- What it does: squares one inside corner of a cardboard tray as the blank is pushed through a die.
- Datum: outer corner at the tip; x runs inwards from the tray's side wall, y inwards from its end wall, z up.
- Arm: its end, 42 mm high, lies at y = 4.5 and z = 291, spanning x = 11 to 27. It has M5 threads at x = 19, z = 278 and 304.
- Pad: 28 x 62 x 6 mm, packed between the arm and the finger; an M6 screw comes through both at y = 18.5, z = 291.
- Wear strip: 260 mm high, on the x = 0 face; M5 screws at y = 13, z = 14, 130 and 246.
- Height limit 420 mm.
- 50 N sideways at the tip, from either wall.
- Board must not catch on it.
- 200 a year.

A tray corner needs two square faces and an open inside for the arm, which is what stock angle gives. I saw 30 x 30 x 5 mm 6061-T6 angle to 370 mm, mill the legs to 27 mm and anodise it.

The tip hangs about 260 mm below the pad. With 14,700 mm⁴, 50 N bends it 0.29 mm; an angle also bends askew, which makes it about 0.4 mm.

A seat 0.5 mm deep in the end leg takes the arm's end and the pad's edge, so the finger can't turn on its screws. It is longer than the pad by the cutter's radius at each end.

The 5 mm side leg gives the M6 screw five turns and the strip's M5 screws six. The end leg's screws are countersunk below the face that meets the board. A 1 mm radius rounds the leading edge there, and the toes are bevelled 2.5 mm.

The model, in OpenSCAD:

```openscad
/*
Finger right. Origin: the angle's outer corner, at the tip. The end leg runs along x, the side leg along y.
*/

$fn = 96;

HEIGHT = 370;
CLEAR = 5.5;  // M5, ISO 273, medium
SUNK_HEAD = 10;  // the cone at the head's top: DIN 965 M5, whose low head suits 3 mm sheet
HEAD_SET = 0.2;  // countersunk heads lie below the face, so that none scores the board
SINK = SUNK_HEAD + 2 * HEAD_SET;
POST_T = 21;
POST_H = 265;
HOLDER_H = 52;
CHANNEL_D = 10;
ARM_T = 16;
ARM_END_PITCH = 26;
LEG = 27;  // trimmed from stock angle
LEG_T = 5;
LEG_BEVEL = 2.5;
NOSE_R = 1;  // on the tip that enters the die
PAD_W = 28;
PAD_H = 62;
ARM_SEAT = 0.5;  // milled into the end leg, for the arm's end and the pad's edge
ARM_SEAT_R = 4.5;  // the seat runs out in the cutter's radius
STRIP_H = 260;
STRIP_PITCH = 116;
STRIP_SCREW = 13;
ARM_Z = POST_H + HOLDER_H / 2;
HOLDER_WALL = POST_T - CHANNEL_D;
ARM_SEAT_Y = LEG_T - ARM_SEAT;
ARM_SIDE_SCREW = PAD_W / 2;
ARM_SEAT_H = PAD_H + 2 * ARM_SEAT_R;
SIGNS = [1, -1];
STRIP_SCREW_Z = [for (k = [-1, 0, 1]) STRIP_H / 2 + k * STRIP_PITCH];
ARM_END_Z = [for (s = SIGNS) s * ARM_END_PITCH / 2];
eps = 0.01;

module section() {
    polygon([
        [0, 0],
        [LEG, 0],
        [LEG, LEG_T - LEG_BEVEL],
        [LEG - LEG_BEVEL, LEG_T],
        [LEG_T, LEG_T],
        [LEG_T, LEG - LEG_BEVEL],
        [LEG_T - LEG_BEVEL, LEG],
        [0, LEG]
    ]);
}

// rounds the end leg's outer edge at the tip
module nose_cutter() {
    translate([-eps, 0, 0])
        rotate([90, 0, 90])
            linear_extrude(LEG + 2 * eps)
                difference() {
                    translate([-eps, -eps]) square(NOSE_R + eps);
                    translate([NOSE_R, NOSE_R]) circle(NOSE_R);
                }
}

// the seat for arm and pad
module arm_seat() {
    translate([LEG_T, ARM_SEAT_Y, ARM_Z - ARM_SEAT_H / 2])
        rotate([90, 0, 90])
            linear_extrude(LEG)
                translate([ARM_SEAT_R, ARM_SEAT_R])
                    offset(r = ARM_SEAT_R)
                        square([LEG - 2 * ARM_SEAT_R, ARM_SEAT_H - 2 * ARM_SEAT_R]);
}

// through the side leg
module side_hole(d, y, z) {
    translate([-eps, y, z])
        rotate([0, 90, 0])
            cylinder(d = d, h = LEG_T + 2 * eps);
}

// through the end leg, sunk from its outer face
module end_sunk_hole(x, z) {
    translate([x, -eps, z])
        rotate([-90, 0, 0]) {
            cylinder(d = CLEAR, h = LEG_T + 2 * eps);
            cylinder(r1 = SINK / 2 + eps, r2 = 0, h = SINK / 2 + eps);
        }
}

difference() {
    linear_extrude(HEIGHT) section();
    nose_cutter();
    arm_seat();
    for (z = STRIP_SCREW_Z)
        side_hole(5, STRIP_SCREW, z);
    side_hole(6, ARM_SEAT_Y + ARM_SIDE_SCREW, ARM_Z);  // M6, for five turns of thread in the leg
    for (z = ARM_END_Z)
        end_sunk_hole(HOLDER_WALL + ARM_T / 2, ARM_Z + z);
}
```
